Four pillars hold a robot's electronics deck above its floor plate.

- Floor plate and deck are both 4 mm thick, with facing holes of 6.6 mm.
- The clear distance is 135 mm. Four ground steel posts of exactly that length stand between the same plates, so the pillars must match them.
- Worst load on one pillar: about 180 N, push or pull, when someone leans on the robot's head.
- The deck must come off from above while the pillars stay on the floor plate.
- Dry indoor air; 200 pillars a year.

A pillar that must match ground posts in length is best faced on a lathe. The rest is drawn 6061 bar, left at its bought diameter of 16 mm.

Strength doesn't decide anything here: 180 N on the 173 mm² round the thread is about 1 MPa. The screws do. The 6.6 mm holes take M6, and 16 mm leaves a 5 mm wall round the thread and a broad seat on each plate.

Both ends are tapped 15 mm deep. An M6 × 16 screw passes 4 mm of plate and grips 12 mm, twice its diameter, which suits aluminium. Separate threads let the deck's screws come out while the lower ones hold the pillar upright. Chamfers of 0.5 mm keep burrs off the seats.

CAD program (build123d, mm):

```python
"""Deck spacer."""

from build123d import *

PLATE_T, BASE_Z = 4, 66
DECK_Z = 205
SPACER_D = 16
PITCH = {3: 0.5, 4: 0.7, 5: 0.8, 6: 1, 8: 1}
DOWN = (Align.CENTER, Align.CENTER, Align.MAX)


def facing(point, z_dir, x_dir=None):
    return Plane(point, x_dir=x_dir, z_dir=z_dir).location


def holes(places, diameter, depth=None):
    """Holes in the part being built: through, or blind from each place along its -Z."""
    with Locations(list(places)):
        Cylinder(diameter / 2, depth or 60, align=DOWN if depth else Align.CENTER, mode=Mode.SUBTRACT)


def tapped(places, size, depth):
    """Blind threads, drilled three pitches deeper."""
    holes(places, size, depth)
    holes(places, size - PITCH[size], depth + 3 * PITCH[size])


def turned(points):
    """The half section of a round piece, from (diameter, z) points."""
    return Face(Wire.make_polygon([(d / 2, 0, z) for d, z in points]))


BASE_TOP = BASE_Z + PLATE_T
SPACER_H = DECK_Z - BASE_TOP


def pillar_line(diameter):
    return [(diameter - 1, 0), (diameter, 0.5), (diameter, SPACER_H - 0.5), (diameter - 1, SPACER_H)]


diameter = SPACER_D

with BuildPart() as bar:
    revolve(turned([(0, 0), *pillar_line(diameter), (0, SPACER_H)]))
    tapped([Pos(0, 0, SPACER_H), facing((0, 0, 0), (0, 0, -1))], 6, 15)

result = bar.part
```
